A motor-driven screw moves a robot's elbow. Two of these parts, one on each side, join the screw's housing to a pivot near the floor of the turret, and the motor hangs between them.

- Datum: the pivot axis.
- Pivot end: a pin enters from outside, with a 45 mm ground spigot and a 90 mm flange held by four M8 screws on a 68 mm circle. The middle of its bearing lies 23.5 mm inside the leg's inner face.
- Housing end: a flat flank with four M10 threads, 18 mm deep, 460 mm from the pivot, at 15 and 45 mm either side of the centre line. In the same row, 68 mm either side, stand two 12 mm dowels.
- The turret's floor is 55 mm below the pivot, and the strut rocks above it.
- Along the leg: 18.5 kN push or pull on each, when the elbow hits its end stop.
- The drive, about 110 kg, is lowered in by crane with its screw up. Its centre of mass is about 0.5 m above the pivot. The screw's upper end has an M16 thread, 28 mm deep, under a cap.

300 a year.

Nearly all the load runs along the part, so a flat plate does it. I take 19.05 mm S235, laser-cut, with bores and threads milled.

The outline tapers from 184 mm at the housing, where screws and dowels stand in one row, to 88 mm at the rounded foot. The foot ends 50 mm below the pivot, but its rounded corners reach 52 mm from it, so as the strut rocks at least 3 mm stays clear of the floor. The weakest section is beside the pin's bore: 18,500 / ((98 - 45) × 19.05) = 18 MPa from the pull alone. But the bearing takes the load 33 mm inside the plate's middle, which bends the leg: 18,500 × 33 / ((98 - 45) × 19.05² / 6) = 190 MPa. Together that is 209 MPa, and S235 of this thickness yields at 225 MPa: it holds, with only 8% to spare. The thickness also gives the M8 pin screws their thread and sinks the M10 heads by 10 mm.

The dowels should carry the thrust, but leg and housing are machined apart. One dowel gets a reamed hole and the other a slot, 1 mm longer across the leg. It forgives an error in spacing, yet both dowels still bear along the leg.

The leg has no hole for a sling's hook. It ends 482 mm from the pivot, and the drive's centre of mass lies at about 500 mm, so a drive hung from any hole in the leg turns over; one 85 mm from the pivot would be about 400 mm too low. The drive hangs instead from an M16 lifting eye in the screw's upper end, whose cap stays off until the drive is in.

CAD program (FreeCAD, mm):

```python
"""Strut leg."""

import math
import FreeCAD as App
import Part
from FreeCAD import Vector


def polar(r, angle, o=(0, 0)):
    return o[0] + r * math.cos(math.radians(angle)), o[1] + r * math.sin(math.radians(angle))


def ring(pcd, count, start=0, o=(0, 0)):
    return [polar(pcd / 2, start + 360 * k / count, o) for k in range(count)]


PLATE = 19.05
SMALL_PCD = 68
SMALL_SPIGOT = 45
CLEAR = {4: 4.5, 5: 5.5, 6: 6.6, 8: 9, 10: 11, 12: 13.5, 16: 17.5, 20: 22}
COUNTERBORE = {6: 11, 8: 15, 10: 18, 12: 20, 16: 26, 20: 33}
SLOT_PLAY = 1  # of two dowels one sits in a reamed hole, and the other in a slot that is this much longer toward the first


def through(points, d):
    return [Part.makeCylinder(d / 2, PLATE + 2, Vector(x, y, -1)) for x, y in points]


def sunk(points, size, sink):
    """Clearance holes with counterbores for socket screws."""
    heads = [Part.makeCylinder(COUNTERBORE[size] / 2, sink + 1, Vector(x, y, PLATE - sink)) for x, y in points]
    return through(points, CLEAR[size]) + heads


def rounded(corners):
    """A flat outline through corners (x, y, radius)."""
    points = [Vector(x, y, 0) for x, y, r in corners]
    arcs = []
    for i, p in enumerate(points):
        r = corners[i][2]
        u = (points[i - 1] - p).normalize()
        v = (points[(i + 1) % len(points)] - p).normalize()
        half = u.getAngle(v) / 2
        reach = r / math.tan(half)
        middle = p + (u + v).normalize() * (r / math.sin(half) - r)
        arcs.append((p + u * reach, middle, p + v * reach))
    edges = []
    for i, (start, middle, end) in enumerate(arcs):
        edges.append(Part.Arc(start, middle, end).toShape())
        edges.append(Part.LineSegment(end, arcs[(i + 1) % len(arcs)][0]).toShape())
    return Part.Face(Part.Wire(edges))


def dowel_slot(dowels, d):
    """The slot for the second of two dowels."""
    first, second = [Vector(x, y, 0) for x, y in dowels]
    along = (second - first).normalize()
    side = Vector(-along.y, along.x, 0) * (d / 2)
    a = second - along * (SLOT_PLAY / 2)
    b = second + along * (SLOT_PLAY / 2)
    return Part.Face(Part.Wire([
        Part.LineSegment(a - side, b - side).toShape(),
        Part.Arc(b - side, b + along * (d / 2), b + side).toShape(),
        Part.LineSegment(b + side, a + side).toShape(),
        Part.Arc(a + side, a - along * (d / 2), a - side).toShape(),
    ]))


STRUT_MOTOR = 440
LEG_SCREWS = [(x, 20) for x in (-45, -15, 15, 45)]
LEG_DOWELS = [(-68, 20), (68, 20)]
STRUT_LEG = rounded([(-50, -44, 42), (STRUT_MOTOR - 10, -92, 80), (STRUT_MOTOR + 42, -92, 10), (STRUT_MOTOR + 42, 92, 10), (STRUT_MOTOR - 10, 92, 80), (-50, 44, 42)])
STRUT_LEG_SCREWS = sunk([(STRUT_MOTOR + z, x) for x, z in LEG_SCREWS], 10, 10)
STRUT_LEG_DOWELS = [(STRUT_MOTOR + z, x) for x, z in LEG_DOWELS]
STRUT_LEG_SLOT = dowel_slot(STRUT_LEG_DOWELS, 12)  # it lies across the leg, so both dowels bear the screw's thrust

# pin bore with a 1 mm lead-in chamfer
pin_bore = through([(0, 0)], SMALL_SPIGOT)
pin_bore.append(Part.makeCone(SMALL_SPIGOT / 2, SMALL_SPIGOT / 2 + 2, 2, Vector(0, 0, PLATE - 1)))
pin_screws = through(ring(SMALL_PCD, 4, 45), 8)
dowel = through(STRUT_LEG_DOWELS[:1], 12)
slot = STRUT_LEG_SLOT.translated(Vector(0, 0, -1)).extrude(Vector(0, 0, PLATE + 2))

piece = STRUT_LEG.extrude(Vector(0, 0, PLATE))
for tool in [*STRUT_LEG_SCREWS, *pin_bore, *pin_screws, *dowel, slot]:
    piece = piece.cut(tool)

result = piece.removeSplitter()
Part.show(result)
```
